An optical code disc has to turn with a motor shaft at up to 6000 rpm, without wobble or play. This part joins them. Distances run rearward from the start of the shaft's tail cone.

- Shaft tail: 1:10 taper, 7.00 mm diameter at 0, ending at 4.8, with an M3 thread 8 mm deep. At 0 a shoulder steps up to the 10 mm bearing journal.
- Disc: glass, 39 mm outside, 11.2 mm bore, 1 mm thick. Its reflecting rear face must lie at 5.4; the reader allows 0.4 mm of error. The disc is shifted to centre its tracks before bonding.
- The reader covers radii from 14.5 mm outward and must see the disc.
- The rear bearing's inner ring ends at -0.8. A fixed cover around the shaft has a 13.5 mm hole. A circuit board begins at 7.8, with a 7 mm hole.
- Up to 100 °C; 30,000 a year.

Runout of the disc becomes angle error, so the cone and the disc's seat are turned in one chucking from 6061-T6 bar.

The bore matches the 1:10 cone. Its floor lies 0.4 mm beyond the shaft's end, so the M3 centre screw always draws the hub tight on the taper and never onto the end face. A 1.4 mm floor with a 3.4 mm hole carries the screw's head.

The body is 11 mm across. That leaves 0.1 mm all round in the disc's bore for centring, and 1.25 mm to the fixed cover. An 18 mm flange, 1.2 mm thick, locates the disc by its reflecting face. The glass thickness therefore drops out of the reader's gap. At 9 mm radius the flange stays well inside the reader's field.

The hub is 5.9 mm long, starts 0.7 mm behind the shaft's shoulder and ends 1.2 mm short of the board; the screw's head stands in the board's hole.

The model, in CadQuery:

```python
"""Encoder hub. The centre screw draws it onto the shaft's cone. Its flange carries the disc by the reflecting face, and so sets the gap.

z runs rearward from the hub's front face, which lies 0.7 behind the start of the shaft's tail cone.
The depths (..._AT and TAIL_END) run rearward from the motor's mounting face; on that scale the cone starts at 66.8.
"""

import cadquery as cq

CORNER_HOLE = 3.4
LEAD_IN = 0.3
REAR_BEARING, REAR_BEARING_AT = (10, 26, 8), 58  # bore, outside, width
WAVE_AT = REAR_BEARING_AT + REAR_BEARING[2]
TAIL_D = 7
TAIL_END = 71.6
TAIL_AT, TAIL_TAPER = WAVE_AT + 0.8, 1 / 10  # the encoder's hub seats on this cone without play
HUB_D = 11
HUB_FLANGE_D = 18
HUB_FLANGE_T = 1.2
HUB_AT = 67.5
HUB_DRAW = 0.4
DISC_T = 1
DISC_AT = 71.2


def tail_r(depth):
    return (TAIL_D - TAIL_TAPER * (depth - TAIL_AT)) / 2


HUB_SEAT, HUB_DEPTH = DISC_AT + DISC_T - HUB_AT, TAIL_END + HUB_DRAW - HUB_AT
HUB_L = HUB_SEAT + HUB_FLANGE_T
HUB_CONE = [(tail_r(HUB_AT) + LEAD_IN, 0), (tail_r(HUB_AT + LEAD_IN), LEAD_IN), (tail_r(HUB_AT + HUB_DEPTH), HUB_DEPTH)]
HUB_OUTSIDE = [(HUB_D / 2 - LEAD_IN, 0), (HUB_D / 2, LEAD_IN), (HUB_D / 2, HUB_SEAT), (HUB_FLANGE_D / 2, HUB_SEAT), (HUB_FLANGE_D / 2, HUB_L)]

hub = (
    cq.Workplane("XZ")
    .polyline([*HUB_OUTSIDE, (CORNER_HOLE / 2, HUB_L), (CORNER_HOLE / 2, HUB_DEPTH), *HUB_CONE[::-1]])
    .close()
    .revolve(360, (0, 0), (0, 1))
)

result = hub
```
